- Job: carries a ball nut's thrust to a hollow rod, slides in a barrel and holds the position magnets. Datum: the nut's flange face, forward positive.
- Nut: body 29.96 mm across, 35 mm long; four M4 screws at 19.5 mm radius, 30° either side of vertical, top and bottom.
- Barrel: 50 mm bore with a 10.3 mm keyway on top, 28 mm deep from the axis.
- Rod: 25 mm outside; inside, M22 × 1 for 26 mm, 21 mm across to 28 mm deep, then 18 mm. Its end lies at 39.
- A 17.7 mm bush on the screw's tip runs inside the piston's front end at full travel.
- Front stop: a 46 × 36 mm ring meets the piston at 33; ahead of it the room is 36 mm across.
- Magnets: three, 10 × 6 × 5 mm, facing the near side: 25° below it at 7 and 17.5, 25° above it at 10.
- Load: 2,830 N either way, 2.2 N m.
- 600 a year.

Most of this piece is round, so it is turned from 6061, which is light and doesn't draw the magnets' field away. The pockets are milled afterwards.

The body is 49.2 mm across and 33 mm long. Two grooves, 5 mm wide and 24 mm apart, hold wear rings, so the metal never touches the barrel. A 34 mm nose passes through the stop ring and ends at the rod's shoulder.

The nut sits in a 30 mm bore, 35.5 mm deep. From there an 18 mm bore gives the screw's bush room to run.

The threaded stub has the thinnest section: 20.6 mm outside and 18 inside, or 79 mm². A jam loads it to 2,830 / 79 = 36 MPa. Its plain end goes on past the thread to cover the rod's run-out.

The magnet pockets' floors lie 17.8 mm from the axis, leaving 2.8 mm over the nut. A pocket on top seats a key for the torque.

CAD program (CadQuery, mm):

```python
"""Piston. Z runs forward from the nut's flange face, Y is up, and the near side is at -X."""

import math
import cadquery as cq

LEAD_IN = 0.5
GLUE_GAP = 0.1
PITCH = {2.5: 0.45, 3: 0.5, 4: 0.7, 5: 0.8, 6: 1, 10: 1.5}
STROKE = 150
OVERTRAVEL = 3
HOUSING_L = 72
SPIGOT_H, BUFFER, BUFFER_SUNK = 2, (36, 46, 2), 1
BARREL_L = 205
BORE = 50
CAP_AT = HOUSING_L + BARREL_L
NUT_D = 30
NUT_FLANGE_T = 10
NUT_HOLES_R = 19.5
NUT_AT = HOUSING_L + SPIGOT_H - BUFFER_SUNK + BUFFER[2] + OVERTRAVEL
PISTON_AT = NUT_AT + NUT_FLANGE_T
PISTON_L = CAP_AT - SPIGOT_H + BUFFER_SUNK - BUFFER[2] - OVERTRAVEL - STROKE - PISTON_AT
PISTON_D, NOSE_D, NOSE_TO, NUT_ROOM = 49.2, 34, 39, 35.5
NUT_TAP, NUT_DRILL = 8, 10.5
RING_GROOVES = (2, 26)
RING_W = 5
RING_ROOT = 47
PISTON_MAGNET, MAGNET_FLOOR, MAGNET_POCKET_R = (10, 6, 5), 17.8, 1.8  # across, along the screw, high
MAGNET_SEATS = [(25, 7), (25, 17.5), (-25, 10)]  # degrees below the near side, distance from the piston's rear face
MAGNET_POCKET = (PISTON_MAGNET[0] + 2 * MAGNET_POCKET_R, PISTON_MAGNET[1] + 2 * GLUE_GAP, MAGNET_POCKET_R)
KEY = (10, 9, 5.5)
KEY_R = 2.5
KEY_AT = 20
KEY_FLOOR = 22
ROD_BORE = 18
ROD_THREAD = (22, 1)
STUB_THREAD_TO, STUB_L = 24, 27.5  # from the shoulder that meets the rod


def circle_of(radius, angles):
    return [(radius * math.cos(math.radians(a)), radius * math.sin(math.radians(a))) for a in angles]


NUT_HOLES = circle_of(NUT_HOLES_R, (60, 120, 240, 300))


def disc(d, z0, z1):
    """A round piece along Z."""
    return cq.Workplane("XY", origin=(0, 0, z0)).circle(d / 2).extrude(z1 - z0)


def relief(thread):
    """Diameter and width of the groove that ends an outside thread."""
    return thread[0] - 1.4 * thread[1], 2 * thread[1]


def rod_stub():
    """Screws into the rod. Its plain end covers the tap's run-out, so that the tip bush slides across the joint."""
    neck, width = relief(ROD_THREAD)
    thread = disc(ROD_THREAD[0], width, STUB_THREAD_TO).faces(">Z").edges().chamfer(LEAD_IN)
    return (
        disc(neck, 0, STUB_L)
        .union(thread)
        .cut(disc(ROD_BORE, 0, STUB_L))
        .faces(">Z").edges(cq.selectors.RadiusNthSelector(0)).chamfer(LEAD_IN)
    )


nose = disc(NOSE_D, PISTON_L, NOSE_TO).faces(">Z").edges().chamfer(LEAD_IN)
piston = (
    disc(PISTON_D, 0, PISTON_L)
    .edges("%CIRCLE").chamfer(LEAD_IN)
    .union(nose)
    .cut(disc(NUT_D, 0, NUT_ROOM))
    .cut(disc(ROD_BORE, 0, NOSE_TO))
    .faces("<Z").edges(cq.selectors.RadiusNthSelector(0)).chamfer(LEAD_IN)
    .union(rod_stub().translate((0, 0, NOSE_TO)))
)

for z in RING_GROOVES:
    groove = cq.Workplane("XY", origin=(0, 0, z)).circle(BORE / 2).circle(RING_ROOT / 2).extrude(RING_W)
    piston = piston.cut(groove)

for d, depth in ((4, NUT_TAP), (4 - PITCH[4], NUT_DRILL)):
    piston = piston.cut(cq.Workplane("XY").pushPoints(NUT_HOLES).circle(d / 2).extrude(depth))

key_seat = (
    cq.Workplane("XZ", origin=(0, KEY_FLOOR, KEY_AT))
    .rect(*KEY[:2])
    .extrude(-KEY[2])
    .edges("|Y").fillet(KEY_R)
)
key_screw = cq.Workplane("XZ", origin=(0, 0, KEY_AT)).circle(2.5 / 2).extrude(-KEY_FLOOR)
piston = piston.cut(key_seat).cut(key_screw)

for angle, z in MAGNET_SEATS:
    pocket = (
        cq.Workplane("YZ", origin=(-MAGNET_FLOOR, 0, z))
        .rect(*MAGNET_POCKET[:2])
        .extrude(-(BORE / 2 - MAGNET_FLOOR))
        .edges("|X").fillet(MAGNET_POCKET[2])
        .rotate((0, 0, 0), (0, 0, 1), angle)
    )
    piston = piston.cut(pocket)

result = piston
```
